Design the rear support of a sheet floor in a small field robot. It lies across two frame rails and ties them together. Measure x from the machine's middle and z from the rails' top faces. The rails are 25.4 mm wide, centred at x = ±140. The floor's underside is at z = 38.1 and its edges are at x = ±204. Two M6 screws come down through the floor at x = ±150, and must hold when fitted from above only. The wheels turn from x = ±217 outward. The support carries about 60 N of battery and electronics, plus bumps from rough grass. The underside gets wet. We build 300 machines a year, with one of these in each.

With only 60 N to carry, the gap sets the size. A stock S235 tube of 25.4 x 38.1 x 1.5 mm, standing upright, fills the 38.1 mm between rails and floor without packing.

It is sawn square to 400 mm. That supports the floor to within 4 mm of its edges and leaves 17 mm to the wheels. A 1.5 mm wall is too thin for a useful M6 thread, so the top wall has two 9 mm holes at x = ±150 for blind rivet nuts, which are set from above. The bottom wall stays whole where it is welded to the rails. The holes are drilled in a jig, and the tube is powder coated with the welded frame.

The part in build123d (millimetres):

```python
"""Floor cross tube. The origin is in its middle, 19.05 above the rails' top faces."""

from build123d import *

SIDES = (1, -1)
X, Y, Z = Vector(1, 0, 0), Vector(0, 1, 0), Vector(0, 0, 1)
THICK = 4.76
TUBE_W, TUBE_H, TUBE_WALL, TUBE_R = 25.4, 38.1, 1.5, 3
RIVET_NUT_HOLE = 9
WHEEL_D = 380
AXLE_Z = WHEEL_D / 2
AXLE_FLATS = 16
SEAM_Z = AXLE_Z - AXLE_FLATS / 2 - THICK
UPPER_Z = SEAM_Z + TUBE_H / 2
MID_CROSS_Y, MID_CROSS_HALF = -228, 360
CASTOR_CROSS_Y, CASTOR_CROSS_HALF = -503, 283
NOSE_CROSS_Y, NOSE_CROSS_HALF = -660, 200
FLOOR_CROSS_Y, FLOOR_CROSS_HALF = 175, 200
TAIL_CROSS_Y, TAIL_CROSS_X = 222, (-200, MID_CROSS_HALF)
HEAD_RAIL_Y = (MID_CROSS_Y + TUBE_W / 2, 278)
MAIN_RAIL_Y = (MID_CROSS_Y - TUBE_W / 2, TAIL_CROSS_Y - TUBE_H / 2)
NOSE_RAIL_Y = (NOSE_CROSS_Y + TUBE_W / 2, CASTOR_CROSS_Y - TUBE_W / 2)
FLOOR_SCREW_X = {MID_CROSS_Y: 300, CASTOR_CROSS_Y: 130, FLOOR_CROSS_Y: 150}  # by cross tube
SLEEVE_HOLE = 16
NOSE_BUMPER_Z = 201
NOSE_BUMPER_HALF = 248
NOSE_BUMPER_BOLT_X = 148
TAIL_BUMPER_X = (-265, 550)
TAIL_SCREW_X = (-105, 105, 298)
ANTENNA_X = 294
BEAM_HALF = 312
LEG_X = 240
LEAD_HOLE = 14
HOSE_CLIP_Y = -75
HEAD_BOLT_Y = (25, 185)


def at(origin, z_dir=Z, x_dir=None):
    """The place whose z axis points along z_dir."""
    if x_dir is None:
        x_dir = X if abs(Vector(z_dir).normalized().X) < 0.5 else Y
    z_dir = Vector(z_dir).normalized()
    return Plane(origin=origin, x_dir=Vector(x_dir) - z_dir * z_dir.dot(Vector(x_dir)), z_dir=z_dir).location


def span(ends):
    return ends[1] - ends[0]


def middle(ends):
    return (ends[0] + ends[1]) / 2


def box_tube(length, top_holes=(), cross_holes=(), post_holes=(), width=TUBE_W, height=TUBE_H):
    """Frame tube along x. Holes: (x, y, d) in the top wall, (x, z, d) through both side walls, (x, y, d) from top to bottom."""
    with BuildPart() as tube:
        with BuildSketch(Plane.YZ):
            RectangleRounded(width, height, TUBE_R)
            RectangleRounded(width - 2 * TUBE_WALL, height - 2 * TUBE_WALL, TUBE_R - TUBE_WALL, mode=Mode.SUBTRACT)
        extrude(amount=length / 2, both=True)
        for holes, depth in ((top_holes, 2 * TUBE_WALL), (post_holes, height)):
            for x, y, d in holes:
                with Locations((x, y, height / 2)):
                    Hole(d / 2, depth)
        for x, z, d in cross_holes:
            with Locations(at((x, width / 2, z), Y)):
                Hole(d / 2, width)
    return tube.part


def rivet_nut_holes(cross_y):
    return [(s * FLOOR_SCREW_X[cross_y], 0, RIVET_NUT_HOLE) for s in SIDES]


TUBES = {
    "Main rail": dict(length=span(MAIN_RAIL_Y)),
    "Nose rail": dict(length=span(NOSE_RAIL_Y)),
    "Head rail": dict(length=span(HEAD_RAIL_Y), top_holes=[(HOSE_CLIP_Y - middle(HEAD_RAIL_Y), -5, 3.3)],
                      post_holes=[(y - middle(HEAD_RAIL_Y), 0, SLEEVE_HOLE) for y in HEAD_BOLT_Y]),
    "Mid cross tube": dict(length=2 * MID_CROSS_HALF, top_holes=rivet_nut_holes(MID_CROSS_Y), post_holes=[(s * LEG_X, 0, SLEEVE_HOLE) for s in SIDES]),
    "Castor cross tube": dict(length=2 * CASTOR_CROSS_HALF, top_holes=rivet_nut_holes(CASTOR_CROSS_Y)),
    "Floor cross tube": dict(length=2 * FLOOR_CROSS_HALF, top_holes=rivet_nut_holes(FLOOR_CROSS_Y)),
    "Nose cross tube": dict(length=2 * NOSE_CROSS_HALF, cross_holes=[(s * NOSE_BUMPER_BOLT_X, NOSE_BUMPER_Z - UPPER_Z, SLEEVE_HOLE) for s in SIDES]),
    "Tail cross tube": dict(length=span(TAIL_CROSS_X), width=TUBE_H, post_holes=[(x - middle(TAIL_CROSS_X), 0, SLEEVE_HOLE) for x in TAIL_SCREW_X]),
    "Nose bumper": dict(length=2 * NOSE_BUMPER_HALF, width=TUBE_H),
    "Tail bumper": dict(length=span(TAIL_BUMPER_X), width=TUBE_H),
    "Arch beam": dict(length=2 * BEAM_HALF, height=TUBE_W, post_holes=[(s * ANTENNA_X, 0, LEAD_HOLE) for s in SIDES]),
}

result = box_tube(**TUBES['Floor cross tube'])
```
